Each corner of a mower's shell stands on a coil spring. The part wanted here joins the spring's lower end to the frame, and lets that corner be lifted a little before it pulls the machine up with it.
- At rest it sits on a frame face, taken as z = 0, at the bottom of a round well 36 mm wide.
- Below that face the frame has a guide hole of 10.3 mm, open at z −22.
- It may rise 10 mm and must then stop.
- The spring is 21.5 mm outside, of 3 mm wire with closed ends, and stands at z 2. It must not pull out.
- Load: 12 N at rest; 190 N upward if someone lifts the machine by one corner of the shell.
- The shell must come off for service from below.
- Wet grass and dust. 6,000 a year.

Two jobs share one axis, a cup for the spring and a shank to slide, so this is a turned part. Free-cutting steel suits the boring and grooving, and zinc keeps rust out of the guide.

The cup is 30 mm outside with a 22 mm bore and a 2 mm floor. Its 4 mm wall takes an M4 thread, 3.5 above the floor, where a pointed set screw enters between the spring's first two coils and locks the end.

The 10 mm shank has 0.3 of play and reaches 39 mm down. A groove at z −35 takes a retaining clip. With the clip and a 2 mm washer on it, the stop meets the guide's end after 10 mm. The groove leaves a core of 8 mm: 190 N / 50 mm² is under 4 MPa. Taking off the clip frees the shaft.

CAD program (FreeCAD, mm):

```python
"""Spring shaft. Slides up in the frame when the shell is lifted."""

import FreeCAD as App
import Part
from FreeCAD import Vector

WELL_Z = 200
MOUNT_D = 10
SEAT_D, SEAT_BORE, SEAT_FLOOR, SEAT_H, SEAT_SCREW_Z = 30, 22, 2, 9, 5.5
MOUNT_GUIDE_Z = 178
SHELL_LIFT = 10


def turned(points):
    """Revolves a section of (radius, z) corners about z."""
    corners = [Vector(r, 0, z) for r, z in points]
    face = Part.Face(Part.makePolygon([*corners, corners[0]]))
    return face.revolve(Vector(0, 0, 0), Vector(0, 0, 1), 360)


MOUNT_CLIP_Z = MOUNT_GUIDE_Z - SHELL_LIFT - 3  # under the washer that ends the lift
MOUNT_END = MOUNT_CLIP_Z - 4 - WELL_Z
SEAT = [(SEAT_D / 2, 0), (SEAT_D / 2, SEAT_H - 0.5), (SEAT_D / 2 - 0.5, SEAT_H)]
MOUNT_SHANK = [(MOUNT_D / 2 - 1, MOUNT_END), (MOUNT_D / 2, MOUNT_END + 1), (MOUNT_D / 2, 0)]
MOUNT_GROOVE = (MOUNT_CLIP_Z - WELL_Z - 0.05, 1.05, 8)  # from, width, diameter: DIN 6799


def spring_cup(shape):
    """The bore for a shell spring's end, and the hole for the pointed set screw that wedges its end coil down on the floor."""
    bore = Part.makeCylinder(SEAT_BORE / 2, SEAT_H - SEAT_FLOOR, Vector(0, 0, SEAT_FLOOR))
    screw = Part.makeCylinder(4 / 2, SEAT_D, Vector(0, 0, SEAT_SCREW_Z), Vector(1, 0, 0))  # M4
    return shape.cut(bore).cut(screw)


groove, width, root = MOUNT_GROOVE
shaft = turned([(0, MOUNT_END), *MOUNT_SHANK, *SEAT, (0, SEAT_H)])
shaft = shaft.cut(turned([(root / 2, groove), (MOUNT_D, groove), (MOUNT_D, groove + width), (root / 2, groove + width)]))
shaft = spring_cup(shaft)

result = shaft.removeSplitter()
Part.show(result)
```
